Please design the cap that closes the top of a 400 V outdoor transformer bushing. It presses a rubber seal round the live stud and shelters it from rain and sun.

Take the insulator's flat top face as zero. That face is 35 mm across inside its rounded edge, and the insulator widens to 39 mm at 3 mm below it. An M16 stud stands in the middle. Its seal is 14 mm inside, 25 outside and 10 high when free, and must end up 8 high. Round the seal lies a fibre washer, 30 x 38 x 1 mm, which takes the clamping force.

A brass nut at 20 N m bears on you through a 28 mm washer. The stud's thread starts at +18, and your top must be no higher than +28, to leave room for the cable lug. We want at least 25 mm of outside surface between that washer and your lower rim.

Air runs from -40 to +40 °C, with hot oil under the seal. We use 4,800 a year.

A nut, a seal and the weather all act on this cap, and it must insulate too. Porcelain, turned green, glazed and fired, suits that as long as it is hardly bent.

The inside is stepped. A ledge sits on the fibre washer, and above it a 30 mm recess stops 8 mm over the insulator. The seal's squeeze is therefore set by the ledge and not by the fitter. Squeezed onto the stud, the rubber grows to about 28 mm, so it doesn't press outward on the porcelain.

The nut pulls about 20/(0.2 × 0.016) = 6.3 kN. The roof over the seal is 16 mm thick, which gives a mean shear of 6,250/(2π × 15 × 16) = 4 MPa at the recess's edge.

The top comes at +24, where the nut is well onto its thread. A 50 mm skirt laps 3 mm over the insulator, about 1 mm clear of it, and shades the joint. The flared outside gives just over 30 mm of surface.

The part in OpenSCAD (millimetres):

```openscad
// LV cap. z = 0 is its lower rim; the insulator's top face, the brief's zero, lies at z = CAP_SKIRT.

$fn = 96;

LV_CAP_H = 27;
SEAL_GAP = 8;
LV_SEAT_D = 30;
// a cap laps over its insulator, and keeps rain and sun off the seal
CAP_SKIRT = 3;
CAP_WASHER_T = 1;

ARC_STEPS = 16;

function unit(v) = v / norm(v);

// The arc of a radius that rounds corner p between its neighbours a and b.
function rounded(a, p, b, radius) =
    let (
        to_a = unit(a - p),
        to_b = unit(b - p),
        half = acos(to_a * to_b) / 2,
        centre = p + unit(to_a + to_b) * radius / sin(half),
        first = p + to_a * radius / tan(half) - centre,
        start = atan2(first[1], first[0]),
        sweep = sign(cross(to_b, to_a)) * (180 - 2 * half)
    )
    [for (i = [0 : ARC_STEPS])
        let (angle = start + sweep * i / ARC_STEPS)
        centre + radius * [cos(angle), sin(angle)]];

// A polygon whose corners are [u, v], or [u, v, radius] where rounded.
module outline(corners) {
    n = len(corners);
    points = [for (corner = corners) [corner[0], corner[1]]];
    polygon([
        for (i = [0 : n - 1])
            each len(corners[i]) == 3
                ? rounded(points[(i + n - 1) % n], points[i], points[(i + 1) % n], corners[i][2])
                : [points[i]]
    ]);
}

// The inside of a cap from the top down, by these radii: stud hole, seat of the seal, and skirt.
function cap_hollow(bore, seat, skirt, height) =
    let (
        seat_z = CAP_SKIRT + SEAL_GAP,
        roof_z = CAP_SKIRT + CAP_WASHER_T
    )
    [[bore, height], [bore, seat_z], [seat, seat_z, 1], [seat, roof_z], [skirt, roof_z, 1], [skirt, 0]];

rotate_extrude()
    outline(concat(
        [[25, 0, 2], [25, 8, 6], [19.5, 17, 8], [18.5, LV_CAP_H, 3]],
        cap_hollow(8.75, LV_SEAT_D / 2, 20.5, LV_CAP_H)
    ));
```
